Every wheel, idler and roller of a crawler's running gear turns on a pair of 6204 ball bearings on a fixed 20 mm axle. Something must hold their inner rings apart.

- The bearings' outer rings sit against shoulders in the wheel that are 50 mm apart.
- Inner rings: 20 mm bore, 28.6 mm outside.
- A nut or bolt at the axle's end clamps the inner rings with up to 30 kN.
- The part must slide over the axle by hand during assembly.
- It turns with nothing and must touch neither wheel nor seals. The wheel's bore between the bearings is at least 34 mm.
- 2,800 a year.

Without a spacer the nut would push the inner rings toward each other and jam the balls. So the sleeve is as long as the distance between the wheel's shoulders, 50 mm, and is faced after parting off to get that length and parallel ends.

The bore is 20.2 mm, which slides over the axle freely. The outside is 28 mm: nearly the full face of the inner ring, yet inside its 28.6 mm edge, so the seal and outer ring stay free. It clears the wheel's bore by 3 mm.

The 0.5 mm chamfers leave an end face from 21.2 to 27 mm. The inner ring's bore has a rounded corner up to 1.5 mm wide, so the two touch only from 23 mm outward, on 157 mm2. At 30 kN that is 191 MPa, which C45 carries without setting. Turning from tube leaves little to cut.

CAD program (FreeCAD, mm):

```python
"""Bearing spacer."""

import FreeCAD as App
import Part
from FreeCAD import Vector

AXLE_D, SHOULDER_D, SPACER_L = 20, 28, 50

length = SPACER_L

sleeve = Part.makeCylinder(SHOULDER_D / 2, length)
sleeve = sleeve.cut(Part.makeCylinder(AXLE_D / 2 + 0.1, length + 2, Vector(0, 0, -1)))
rims = [e for e in sleeve.Edges if isinstance(e.Curve, Part.Circle)]
sleeve = sleeve.makeChamfer(0.5, rims)

result = sleeve
Part.show(result)
```
